- Seals a switch panel to the front wall of a control box, against dust, rain and splashes (IP54), but not against a hose's jet.
- Datum: the panel's centre. The panel is flat steel, 408 by 200 mm.
- The wall behind has a window, 360 by 140 mm with 6 mm corners, centred 12 mm above the datum. Switch bodies and wires pass through it.
- Six M4 studs on the panel, at -192, 0 and 192 mm across and 91 mm above and below. On each sits a loose metal spacer, 8 mm across and 2 mm long, that sets the gap.
- The panel is fitted from outside by one person, with the nuts put on from within.
- 60 a year.

A gap held at 2 mm by spacers wants foam that is thicker when free, so I use 3 mm closed-cell sheet, squeezed by a third. Closed cells keep water from soaking through.

The frame is 404 by 196 mm, 2 mm inside the panel's edge all round, so the squeezed foam doesn't bulge out into view. The opening copies the window. That leaves 22 mm of foam at the sides, 40 below and 16 above, and the narrow top strip still passes outside the studs.

The stud holes are 7.7 mm, slightly smaller than the spacers. The foam grips them, and none drops into the box while the panel is offered up.

It is laser-cut in one piece, so there are no joints at the corners to leak, and a change of window needs no new tool. It is glued to the panel, so it comes away with it.

The part in FreeCAD (millimetres):

```python
"""Panel gasket."""

import FreeCAD as App
import Part
from FreeCAD import Vector

GASKET_T = 3
GASKET_HOLE = 7.7
PANEL = (408, 200)
WINDOW = (360, 140)
WINDOW_RISE = 12
PANEL_STUDS = [(y, s * 91) for y in (-192, 0, 192) for s in (-1, 1)]

length, width = PANEL[0] - 4, PANEL[1] - 4
gasket = Part.makeBox(length, width, GASKET_T, Vector(-length / 2, -width / 2, 0))

window = Part.makeBox(
    WINDOW[0],
    WINDOW[1],
    GASKET_T + 2,
    Vector(-WINDOW[0] / 2, WINDOW_RISE - WINDOW[1] / 2, -1),
)
window = window.makeFillet(6, [e for e in window.Edges if e.BoundBox.ZLength > GASKET_T])

holes = [
    Part.makeCylinder(GASKET_HOLE / 2, GASKET_T + 2, Vector(x, y, -1))
    for x, y in PANEL_STUDS
]

result = gasket.cut([window] + holes)
Part.show(result)
```
